- Turns a cradle from a gearbox and carries that end in a bearing. Distances run from the cradle's face, outward.
- Cradle: 30 mm seat, 4.5 deep; six M5 threads on a 45 mm circle; a 5 mm dowel on the same circle, midway between two of them.
- Housing: 62 mm recess from 2 to 16 mm, then a 45 mm throat to 21 mm.
- Bearing 25 x 52 x 15, from 21.5 to 36.5 mm. Its inner ring must stay fixed on the shaft; its outer ring slides.
- Gearbox shaft: 14 mm, with a 5 mm key, reaching in as far as 39 mm.
- A slit clamping collar, bore 22, sits from 46 to 61 mm.
- Torque reverses: 35 N m rated, 54 at a stall, with no play allowed.
- 20 a year.

A key alone would rattle as the torque reverses, so the gearbox shaft must be gripped. The outer end is a 22 mm nose, slit for 23 mm, which the collar closes on the shaft. I estimate the grip at 40 N m, still to be tested; the key takes what goes beyond it.

I turn the shaft from C45 and grind the 25 mm journal. A 32 mm shoulder and a circlip hold the bearing's inner ring. A 58 x 8 mm flange fits the recess with room for its M5 heads, and a 4 mm pilot centres it on the cradle.

Only the last 26 mm is bored to 14 mm and broached. Behind that the shaft is hollow at 19.5 mm, so the broach runs out freely. The thinnest ring without slit or keyway is at the circlip's groove, 23.9 over 19.5 mm. At 54 N m its shear stress is 54,000 × 11.95 / 17,800 = 36 MPa, low for this steel.

CAD program (OpenSCAD, mm):

```openscad
// Pivot shaft.

$fn = 96;
eps = 0.01;

CLEARANCE = 5.5; // M5
LEAD_IN = 0.5; // chamfer of bores, spigots and shaft ends
SPIGOT_PLAY = 0.05;
DOWEL_D = 5;
PIVOT_BEARING = [25, 52, 15];
SERVO_SHAFT_D = 14;
CRADLE_GAP = 2;
UPRIGHT_T = 60;
END_SPIGOT = 11;
PIVOT_SEAT = 2 * PIVOT_BEARING[2] + END_SPIGOT;
PIVOT_PILOT_D = 30;
PIVOT_PILOT_L = 4;
PIVOT_FLANGE_D = 58;
PIVOT_FLANGE_T = 8;
PIVOT_SHOULDER_D = 32;
PIVOT_CIRCLE = 45;
PIVOT_HOLES = [for (k = [0:5]) 60 * k]; // angles on the circle
PIVOT_DOWEL = [90];
IDLE_SHOULDER = CRADLE_GAP + UPRIGHT_T - PIVOT_SEAT;
BEARING_FLOAT = 0.5;
PIVOT_L = 64;
PIVOT_HOLLOW_D = 19.5;
PIVOT_HUB_L = 26;
PIVOT_SHOULDER = IDLE_SHOULDER + BEARING_FLOAT;
PIVOT_GROOVE_AT = PIVOT_SHOULDER + PIVOT_BEARING[2];
PIVOT_GROOVE = 23.9;
PIVOT_GROOVE_W = 1.3;
NOSE_D = 22;
NOSE_AT = 40;
NOSE_SLIT = 1.5;
NOSE_SLIT_L = 23;
KEY_W = 5;
KEYWAY_TOP = 9.3;

module drill(angles, d, depth) {
    for (a = angles)
        rotate([0, 0, a])
            translate([PIVOT_CIRCLE / 2, 0, -eps])
                cylinder(d = d, h = depth + 2 * eps);
}

// A seat with its lead-in, down from z = 0.
module bore(d, depth) {
    translate([0, 0, -depth])
        cylinder(d = d, h = depth + eps);
    translate([0, 0, -2 * LEAD_IN])
        cylinder(r1 = d / 2 - LEAD_IN, r2 = d / 2 + LEAD_IN + eps, h = 2 * LEAD_IN + eps);
}

// Pilot, flange, shoulder, nose and the journal, which is ground to j6, a push fit.
module turned_shaft() {
    pilot = (PIVOT_PILOT_D - SPIGOT_PLAY) / 2;
    journal = PIVOT_BEARING[0] / 2;
    rotate_extrude()
        polygon([
            [0, -PIVOT_PILOT_L],
            [pilot - LEAD_IN, -PIVOT_PILOT_L],
            [pilot, LEAD_IN - PIVOT_PILOT_L],
            [pilot, 0],
            [PIVOT_FLANGE_D / 2, 0],
            [PIVOT_FLANGE_D / 2, PIVOT_FLANGE_T],
            [PIVOT_SHOULDER_D / 2, PIVOT_FLANGE_T],
            [PIVOT_SHOULDER_D / 2, PIVOT_SHOULDER],
            [journal, PIVOT_SHOULDER],
            [journal, PIVOT_GROOVE_AT],
            [PIVOT_GROOVE / 2, PIVOT_GROOVE_AT],
            [PIVOT_GROOVE / 2, PIVOT_GROOVE_AT + PIVOT_GROOVE_W],
            [journal, PIVOT_GROOVE_AT + PIVOT_GROOVE_W],
            [journal, NOSE_AT - LEAD_IN],
            [journal - LEAD_IN, NOSE_AT],
            [NOSE_D / 2, NOSE_AT],
            [NOSE_D / 2, PIVOT_L - LEAD_IN],
            [NOSE_D / 2 - LEAD_IN, PIVOT_L],
            [0, PIVOT_L]
        ]);
}

difference() {
    turned_shaft();
    drill(PIVOT_HOLES, CLEARANCE, PIVOT_FLANGE_T);
    drill(PIVOT_DOWEL, DOWEL_D, PIVOT_FLANGE_T);
    translate([0, 0, PIVOT_L])
        bore(SERVO_SHAFT_D, PIVOT_L); // H7
    translate([0, 0, -PIVOT_PILOT_L - eps])
        cylinder(d = PIVOT_HOLLOW_D, h = PIVOT_PILOT_L + PIVOT_L - PIVOT_HUB_L + eps);
    // keyway
    translate([0, -KEY_W / 2, PIVOT_L - PIVOT_HUB_L - eps])
        cube([KEYWAY_TOP, KEY_W, PIVOT_HUB_L + 2 * eps]);
    // slit across the nose
    translate([-NOSE_SLIT / 2, -PIVOT_SHOULDER_D / 2, PIVOT_L - NOSE_SLIT_L])
        cube([NOSE_SLIT, PIVOT_SHOULDER_D, NOSE_SLIT_L + eps]);
}
```
